The rod cover closes, guides and seals the rod end of a 40 mm clamp cylinder. Distances run outward from its inner face, where the piston's bumper stops.

- Body: 40 mm bore to 22.3 mm, then 42 mm. A circlip's inner face lies at 31.5 mm. An M5 cone-point screw enters radially at 27.5 mm.
- Air enters the bore wall at 1 mm through a 3 mm hole, on the screw's side.
- Rod: 15.95 mm, with a 25 mm cam that reaches 41.5 mm.
- Guide pin at 13.5 mm, on the screw's side: 8 mm tip and 10.04 mm head, shoulder 13.7 mm from the axis. An O-ring round the head seals its bore.
- Bushing 20.07 x 11 mm, rod seal 16 x 22 x 4, and a 21.7 mm scraper with washer, 2.5 mm together, held by 1.2 mm wire.
- The arm comes down to 70.5 mm.

The bushing takes 690 N sideways. Thrust outward reaches 1,885 N. Spatter outside; 3,000 a year.

Nearly every feature shares one axis, so I turn the cover from 6061-T6 bar, then mill the pin seat and keyway, and anodise it. It is 66 mm long, 4.5 mm short of the arm.

A 33 mm stop ring leaves an annulus for the air, and a notch across it lets air past the bumper. The spigot carries an O-ring groove. The 9 mm flange bears on the circlip.

Inside, a 25.6 mm cavity clears the cam by 0.3 mm and ends at 43 mm. The bushing sits directly beyond, pressed to a shoulder. Next come the seal gland, then the scraper recess with its wire groove, so dirt meets the scraper first.

The pin is pressed into a 10 mm bore and stops on a ledge. The set screw's cone runs in a vee keyway that rises at 30 degrees. Tightening it stops the cover turning and wedges it against the circlip, over up to 0.8 mm of slack.

The part in CadQuery (millimetres):

```python
"""Rod cover. Z runs outward from its inner face; names that end in _AT are distances from the body's far end, 59 mm further in."""

from math import radians, sqrt, tan
import cadquery as cq

BORE = 40
CLAMP_STROKE = 10
SWING_STROKE = 15
STROKE = CLAMP_STROKE + SWING_STROKE
ANODISED = 0.08
EDGE = 0.3
CHAMFER = 0.5
BODY_LENGTH = 95
RECESS = 1.5
SEAT_D = 42  # for the rod cover
FLANGE_D = SEAT_D - ANODISED
SPIGOT_D = BORE - ANODISED
CORD_DEPTH = 1.2
CORD_GROOVE = 2.1
GASKET_ROOT = BORE - 2 * CORD_DEPTH
GASKET_LAND = 1.5
PLATE_THICK = 7
HEAD_BUMPER_THICK = 4
HEAD_BUMPER_SUNK = 2.5
PISTON_AT = RECESS + PLATE_THICK - HEAD_BUMPER_SUNK + HEAD_BUMPER_THICK
PISTON_LENGTH = 16
HOLDER_AT = PISTON_AT + PISTON_LENGTH
HOLDER_LENGTH = 6
SHOULDER_AT = HOLDER_AT + HOLDER_LENGTH
ROD_BUMPER_THICK = 2
NOSE_D = 32
NOSE_LENGTH = 30
NOSE_END_AT = BODY_LENGTH + NOSE_LENGTH
COVER_AT = SHOULDER_AT + ROD_BUMPER_THICK + STROKE
COVER_LENGTH = NOSE_END_AT - COVER_AT
STOP_D = 33
STOP_LENGTH = 2.5
AIR_NOTCH = 4
FLANGE_AT = 81.5
CIRCLIP_AT = 90.5
CAVITY_D = 25.6
BUSH_AT = 102
BUSH_D = 20
BUSH_LENGTH = 11
LAND_D = 16.5
ROD_SEAL_AT = 114.5
GLAND_D = 22
GLAND_WIDTH = 4.5
SCRAPER_AT = 120
SCRAPER_THICK = 2
SCRAPER_WASHER_THICK = 0.5
WIRE_AT = SCRAPER_AT + SCRAPER_THICK + SCRAPER_WASHER_THICK
WIRE = 1.2
WIRE_GROOVE = 1.5
SET_SCREW_AT = 86.5
SET_SCREW = 5
KEYWAY_APEX = 18.3  # from the cylinder's axis, under the screw
KEYWAY_SLOPE = 30
KEYWAY_TAKE_UP = 0.8  # ring, groove and screw hole stray by 0.3 in all
KEY_NOTCH = AIR_NOTCH  # a tube key turns the cover by this notch until the notch is in line with the set screw
KEY_NOTCH_FLOOR = 17.5
PIN_AT = 72.5
PIN_HEAD = 10
PIN_PASS = 8.2
PIN_MOUTH = 12
PIN_SEAT_R = 13.7


def steps(*bands):
    """A turned shape; each band is (diameter, from, to)."""
    shape = cq.Workplane("XY")
    for d, start, end in bands:
        shape = shape.union(cq.Workplane("XY", origin=(0, 0, start)).circle(d / 2).extrude(end - start))
    return shape


def groove(root, start, width):
    """A groove in an outside diameter."""
    return cq.Workplane("XY", origin=(0, 0, start)).circle(BORE / 2).circle(root / 2).extrude(width)


def rims(piece, *places):
    """The round edges at each (diameter, height)."""
    return piece.edges("%CIRCLE").filter(
        lambda e: any(abs(e.radius() - d / 2) < 1e-3 and abs(e.Center().z - z) < 1e-3 for d, z in places)
    )


def rib_side(radius, z):
    """A workplane that faces the side where the set screw enters, at that distance from the axis."""
    return cq.Workplane("YZ", origin=(radius, 0, z))


shoulder, nose, bush, gland, scraper, wire = (at - COVER_AT for at in (FLANGE_AT, CIRCLIP_AT, BUSH_AT, ROD_SEAL_AT, SCRAPER_AT, WIRE_AT))
rise = tan(radians(KEYWAY_SLOPE))
deep_end = cq.Vector(KEYWAY_APEX - KEYWAY_TAKE_UP * rise, 0, SET_SCREW_AT - KEYWAY_TAKE_UP - COVER_AT)
vee_high, vee_half = SET_SCREW * sqrt(1 + rise ** 2), SET_SCREW * sqrt(1 - rise ** 2)

# Stop, spigot, flange and nose
cover = steps((STOP_D, 0, STOP_LENGTH), (SPIGOT_D, STOP_LENGTH, shoulder), (FLANGE_D, shoulder, nose), (NOSE_D, nose, COVER_LENGTH))
cover = cover.cut(groove(GASKET_ROOT, STOP_LENGTH + GASKET_LAND, CORD_GROOVE))

# Room for the cam, bushing seat, seal gland, scraper recess and wire ring groove
cover = cover.cut(
    steps((LAND_D, 0, COVER_LENGTH), (CAVITY_D, 0, bush), (BUSH_D, bush, bush + BUSH_LENGTH), (GLAND_D, gland, gland + GLAND_WIDTH),
          (GLAND_D, scraper, COVER_LENGTH), (GLAND_D + WIRE, wire, wire + WIRE_GROOVE))
)
cover = rims(cover, (SPIGOT_D, STOP_LENGTH), (NOSE_D, COVER_LENGTH), (BUSH_D, bush)).chamfer(CHAMFER)
cover = rims(cover, (STOP_D, 0), (CAVITY_D, 0), (FLANGE_D, shoulder), (GLAND_D, COVER_LENGTH)).chamfer(EDGE)

# Guide pin seat
pin = PIN_AT - COVER_AT
mouth_depth = (PIN_MOUTH - PIN_HEAD) / 2
cover = (
    cover.cut(rib_side(BORE / 2, pin).circle(PIN_PASS / 2).extrude(-BORE / 2))
    .cut(rib_side(PIN_SEAT_R, pin).circle(PIN_HEAD / 2).extrude(BORE / 2 - PIN_SEAT_R))
    .cut(cq.Workplane(obj=cq.Solid.makeCone(
        PIN_HEAD / 2, PIN_MOUTH / 2, mouth_depth, cq.Vector(BORE / 2 - mouth_depth, 0, pin), cq.Vector(1, 0, 0))))
)

# Keyway for the set screw: a cone at its deep end, and a vee that runs up the slope from it
cone = cq.Solid.makeCone(0, SET_SCREW, SET_SCREW, deep_end, cq.Vector(1, 0, 0))
vee_plane = cq.Plane(deep_end, xDir=(1, 0, rise), normal=(-rise, 0, 1))
vee_section = cq.Wire.makePolygon(
    [vee_plane.toWorldCoords(p) for p in ((0, 0), (vee_high, -vee_half), (vee_high, vee_half))], close=True
)
vee = cq.Solid.extrudeLinear(vee_section, [], cq.Vector(rise, 0, 1) * (nose - shoulder))
cover = cover.cut(cq.Workplane(obj=cone)).cut(cq.Workplane(obj=vee))

# Notch for the tube key
cover = cover.cut(rib_side(KEY_NOTCH_FLOOR, nose).circle(KEY_NOTCH / 2).extrude(FLANGE_D / 2))

# Notch that lets air past the bumper
cover = cover.cut(cq.Workplane("YZ").circle(AIR_NOTCH / 2).extrude(STOP_D))

result = cover
```
